The robot's electronics ride on a tray above its drive motors, and two of these stands hold it up, one at each end.

Datum is the hull's floor, on its centre line. Two M5 studs rise from the floor, 24 mm to either side. The tray's rubber mounts, 15 mm high, sit 98 mm up, 48 mm to either side and 28.8 mm further out along the hull than the studs. Each has an M4 stud, 8 mm long, pointing down, and there is no room for a spanner under it. The drive motors leave a gap 148 mm wide.

The loaded tray weighs under 1 kg. Allow for 10 g when the robot drops off a kerb, which makes 50 N a stand in any direction. 40 a year.

Studs and mounts lie on different lines, 28.8 mm apart, so the stand is a Z: a foot to one side, an upright web, and a top lip to the other. One strip of 2 mm 5052, laser-cut and bent twice, gives exactly that.

It is 132 mm wide, 8 mm clear of the motors on each side. The lips reach 24 mm from the web's middle, with the holes 14.4 mm out. The foot has 5.5 mm holes for the studs. The lip has 5.4 mm holes for pressed-in M4 nuts, so the mounts screw in from above without a spanner.

Two 44 mm holes lighten the web. They leave 44 mm of its width, where a 50 N push from the tray, 64 mm above the holes' middle, bends it at 50 × 64 / 29 mm³ = 110 MPa. That is the weakest section, and 5052 yields at about 190.

The part in CadQuery (millimetres):

```python
"""Bulkhead."""

import cadquery as cq

LEFT, RIGHT = 1, -1
SIDES = (LEFT, RIGHT)
SHEET = 2
BULKHEAD_HALF = 66
BULKHEAD_H = 98
BULKHEAD_LIP = 24
BULKHEAD_STUD_X = 24
MOUNT_X = 48
CLEAR = {3: 3.4, 4: 4.5, 5: 5.5, 6: 6.6, 8: 9}
CLINCH = {4: (5.4, 7.9)}

bulkhead = (
    cq.Workplane("YZ")
    .polyline([
        (-BULKHEAD_LIP, BULKHEAD_H - SHEET),
        (-SHEET / 2, BULKHEAD_H - SHEET),
        (-SHEET / 2, 0),
        (BULKHEAD_LIP, 0),
        (BULKHEAD_LIP, SHEET),
        (SHEET / 2, SHEET),
        (SHEET / 2, BULKHEAD_H),
        (-BULKHEAD_LIP, BULKHEAD_H),
    ])
    .close()
    .extrude(BULKHEAD_HALF, both=True)
)

# Bends: inside radius SHEET, outside radius 2 * SHEET
for y, z, radius in (
    (-SHEET / 2, BULKHEAD_H - SHEET, SHEET),
    (SHEET / 2, BULKHEAD_H, 2 * SHEET),
    (SHEET / 2, SHEET, SHEET),
    (-SHEET / 2, 0, 2 * SHEET),
):
    bulkhead = bulkhead.edges(cq.selectors.NearestToPointSelector((0, y, z))).fillet(radius)

bulkhead = (
    bulkhead
    .copyWorkplane(cq.Workplane("XY"))
    .pushPoints([(side * BULKHEAD_STUD_X, 0.6 * BULKHEAD_LIP) for side in SIDES])
    .circle(CLEAR[5] / 2)
    .cutBlind(SHEET)
    .copyWorkplane(cq.Workplane("XY", origin=(0, 0, BULKHEAD_H - SHEET)))
    .pushPoints([(side * MOUNT_X, -0.6 * BULKHEAD_LIP) for side in SIDES])
    .circle(CLINCH[4][0] / 2)
    .cutBlind(SHEET)
    .copyWorkplane(cq.Workplane("XZ", origin=(0, SHEET / 2, BULKHEAD_H / 2)))
    .pushPoints([(side * 30, 0) for side in SIDES])
    .circle(44 / 2)
    .cutBlind(SHEET)
)

result = bulkhead
```
